A toy's light ring must turn freely one way and stop dead the other way. This small catch does it.

Origin on its fixed pivot, a 1 mm steel pin; the ring's axis is at (-5.7, 4.3). Two stop pins, 1.2 mm across, circle that axis at 4.2 mm radius. Running forward, anticlockwise at 600 rpm, they rise past the catch and push it aside. In reverse, a pin must come to rest with its centre at (-1.5, 4.3), pressing down with up to 4.8 N.

A fixed wall with its underside at y 0.5 runs from x 1.9 to the right, as a stop. A coil spring, 1.5 mm outside and of 0.15 wire, pushes toward -x at y 2.8; its fixed end is at x 4.7 and it is 4.2 mm long as fitted. There is 1.7 mm of depth between the neighbours. It is lifted 20 times a second. 100,000 a year.

The catch has to be light, to follow 20 lifts a second, and slippery, since pins wipe along it. Acetal suits both, and a moulding 1.3 mm thick fits the depth with play.

Its end is a flat at y 3.7, from x -2 to 0.5. A 1.2 mm pin resting on it has its centre at 4.3, as asked. Below the flat the side slopes back to the pivot, so a rising pin wedges the catch outward.

The stop load passes 1.5 mm from the pivot and tries to turn the catch toward the ring. A tail 1.5 mm deep, reaching to x 2.6, meets the fixed wall and holds it with about 3.2 N. The pivot takes the sum of both: 8 N on 1.3 mm², or 6 MPa.

The eye is 2.7 mm across with a 1.1 mm bore. A pip of 1.0 mm stands at y 2.8 and keeps the spring in place.

The model, in FreeCAD:

```python
"""Pawl."""

import FreeCAD as App
import Part
from FreeCAD import Vector

GEAR_PIN_D = 1
PAWL_T = 1.3
PAWL_EYE_D = 2.7
PAWL_TIP = (-2, 3.7)
PAWL_BACK = 0.5
PAWL_TAIL = (2.6, 0.5, 1.5)
SPRING_D = 1.5
SPRING_WIRE = 0.15
SPRING_ARM = 2.8

outline = Part.makePolygon([
    Vector(-PAWL_EYE_D / 2 + 0.05, 0.2, 0),
    Vector(0, 0, 0),
    Vector(PAWL_BACK, 0, 0),
    Vector(PAWL_BACK, PAWL_TIP[1], 0),
    Vector(PAWL_TIP[0], PAWL_TIP[1], 0),
    Vector(-PAWL_EYE_D / 2 + 0.05, 0.2, 0),
])
arm = Part.Face(outline).extrude(Vector(0, 0, PAWL_T))
tip_edges = [
    e for e in arm.Edges
    if abs(e.CenterOfMass.y - PAWL_TIP[1]) < 1e-4 and abs(e.CenterOfMass.z - PAWL_T / 2) < 1e-4
]
arm = arm.makeFillet(0.15, tip_edges)

eye = Part.makeCylinder(PAWL_EYE_D / 2, PAWL_T)
tail = Part.makeBox(PAWL_TAIL[0], PAWL_TAIL[2], PAWL_T, Vector(0, PAWL_TAIL[1] - PAWL_TAIL[2], 0))
pin_hole = Part.makeCylinder(GEAR_PIN_D / 2 + 0.05, PAWL_T + 2, Vector(0, 0, -1))

# the spring's pip
pip = Part.makeCylinder(
    SPRING_D / 2 - SPRING_WIRE - 0.1,
    1.4,
    Vector(PAWL_BACK - 1.4 / 2, SPRING_ARM, PAWL_T / 2),
    Vector(1, 0, 0),
)

pawl = arm.multiFuse([eye, tail, pip]).cut(pin_hole).removeSplitter()

result = pawl
Part.show(result)
```
